- Closes the battery opening in the underside of an outdoor padlock. The user takes it off to change the cell.
- Datum: the centre of the opening, on the body's flat underside; y to the back.
- Opening: 35.8 x 17.7 mm.
- Seal: a sheet of soft silicone, 40.8 x 23.2 mm with corners of 2 mm, 1.5 mm thick, to be squeezed by about 20%, however hard the screws are tightened.
- Two M2.5 threads in the body at x ±23; screw heads 5 mm across and 2.1 mm high.
- A plastic cap covers everything. Inside it there is room for x ±26, y -19.9 to 13, and 5 mm down from the body.
- Rain and road dirt, -30 to +60 °C; 50,000 a year.

Only two screws, 46 mm apart, hold this door, and the seal pushes back between them, so stiffness decides the shape. A plastic door would creep and let the squeeze go. I die-cast it in zinc, with the recess formed by the die.

The plate is 51.4 x 25.8 mm and 2.5 mm thick. The seal lies in a recess 1.2 mm deep, so the rim meets the body metal to metal and the squeeze is 0.3 of 1.5 mm, or 20%, at any screw torque.

The recess leaves a floor of only 1.3 mm. Two ribs, 2 mm high and 2.6 mm wide, run almost the full length of the outside to keep it flat. They pass either side of the screw heads with 0.7 mm to spare, and end 0.5 mm short of the cap. The screw holes are 2.8 mm.

The model, in FreeCAD:

```python
"""Battery door."""

import math

import FreeCAD as App
import Part
from FreeCAD import Vector

DOOR_T = 2.5
DOOR_SCREW_X = 23
SQUEEZED = 1.2
PAD = (40.8, 23.2, 2)

w, h, r = PAD


def tapered_block(length, width, radius, depth, taper):
    """Round-cornered block from z = 0 down, narrowing by taper degrees."""
    inset = depth * math.tan(math.radians(taper))
    x, y = length / 2, width / 2
    cx, cy = x - radius, y - radius

    along_y = Part.makePolygon([
        Vector(-x, -cy, 0),
        Vector(x, -cy, 0),
        Vector(x - inset, -cy, -depth),
        Vector(-x + inset, -cy, -depth),
        Vector(-x, -cy, 0),
    ])
    along_x = Part.makePolygon([
        Vector(-cx, -y, 0),
        Vector(-cx, y, 0),
        Vector(-cx, y - inset, -depth),
        Vector(-cx, -y + inset, -depth),
        Vector(-cx, -y, 0),
    ])
    core = Part.Face(along_y).extrude(Vector(0, 2 * cy, 0))
    parts = [Part.Face(along_x).extrude(Vector(2 * cx, 0, 0))]

    corners = ((cx, cy, 0), (-cx, cy, 90), (-cx, -cy, 180), (cx, -cy, 270))
    for px, py, angle in corners:
        corner = Part.makeCone(
            radius - inset, radius, depth, Vector(0, 0, -depth), Vector(0, 0, 1), 90
        )
        corner.Placement = App.Placement(
            Vector(px, py, 0), App.Rotation(Vector(0, 0, 1), angle)
        ).multiply(corner.Placement)
        parts.append(corner)

    return core.multiFuse(parts).removeSplitter()


door = tapered_block(2 * DOOR_SCREW_X + 5.4, h + 2.6, 3, DOOR_T, 2)

# ribs keep it flat against the gasket
ribs = []
for y in (-4.5, 4.5):
    rib = tapered_block(2 * DOOR_SCREW_X + 3.6, 2.6, 1, 2, 3)
    rib.translate(Vector(0, y, -DOOR_T))
    ribs.append(rib)
door = door.multiFuse(ribs)

recess = tapered_block(w + 0.3, h + 0.3, r, SQUEEZED, 3)
door = door.cut(recess)

for x in (-DOOR_SCREW_X, DOOR_SCREW_X):
    door = door.cut(Part.makeCylinder(2.8 / 2, DOOR_T + 2, Vector(x, 0, -DOOR_T - 1)))

result = door.removeSplitter()
Part.show(result)
```
